- Clamps a robot's battery down from above, and comes off whenever the battery is changed.
- Datum: the middle of the column's rear face, level with the top of the pack.
- Column: two vertical slots, 10 mm left and right of the middle, with M4 slot nuts that stay where they are put.
- Pack: 0.73 kg; its top runs from 5 to 75 mm behind the column. A fuse holder starts 23 mm to one side of the middle, and a lifting loop starts 63 mm behind the column.
- A foam pad, 3 mm thick and pressed to 2, lies between part and pack.
- Free height above the pack: 45 mm.
- It must hold the pack even with the robot upside down.
- 25 a year.

Packs and foam vary in height, so the clamp should slide. An angle does this: its upright runs on the column's two slots, I push it down onto the pad, and two M4 screws fix it there. The same two screws free the battery.

The pack's top sets the size of the foot. At 40 mm wide it stays 3 mm clear of the fuse holder, and at 60 mm long it ends 3 mm short of the lifting loop.

Upside down, the pack hangs 7.2 N at 40 mm from the column, or 290 N mm at the bend. For a 40 x 2 mm section that is 290 / 26.7 = 11 N/mm², so 2 mm aluminium sheet is ample.

The upright is 26 mm high, with its 4.5 mm holes 18 mm above the foot's underside, clear of the bend. The part is laser-cut and bent once.

The model, in build123d:

```python
"""Battery holder. The origin is on the foot's underside, 2 mm above the datum, as the pressed pad lies between; y runs rearward from the column, z up."""

from build123d import *

SHEET = 2
SLOT_X = 10
HOLDER_W = 40
HOLDER_REACH = 60
HOLDER_H = 26
HOLDER_HOLE = 18
COLUMN_SCREWS = [(-SLOT_X, 0), (SLOT_X, 0)]
CUT = Mode.SUBTRACT
X, Y, Z = Vector(1, 0, 0), Vector(0, 1, 0), Vector(0, 0, 1)


def at(origin, way=Z, across=None):
    """The place whose z axis runs along way."""
    return Location(Plane(origin=origin, z_dir=way, x_dir=across or (Y if abs(Vector(way).X) > 0.5 else X)))


def outline(points):
    """A face from corners (x, y) or (x, y, radius)."""
    turn = sum(a[0] * b[1] - a[1] * b[0] for a, b in zip(points, points[1:] + points[:1]))
    with BuildSketch() as face:
        Polygon(*[p[:2] for p in (points if turn > 0 else points[::-1])], align=None)
        for x, y, *radius in points:
            if radius:
                fillet(face.vertices().sort_by_distance((x, y, 0))[0], radius[0])
    return face.sketch


def bore(place, d, depth):
    """A round body that runs down the z axis of place."""
    return Solid.make_cylinder(d / 2, depth).moved(place * Pos(0, 0, -depth))


t = SHEET
with BuildPart() as holder:
    with BuildSketch(Plane.YZ):
        add(outline([(0, 0, 2 * t), (HOLDER_REACH, 0), (HOLDER_REACH, t), (t, t, t), (t, HOLDER_H), (0, HOLDER_H)]))
    extrude(amount=HOLDER_W / 2, both=True)
    add([bore(at((x, t, HOLDER_HOLE), Y), 4.5, t) for x, _ in COLUMN_SCREWS], mode=CUT)

result = holder.part
```
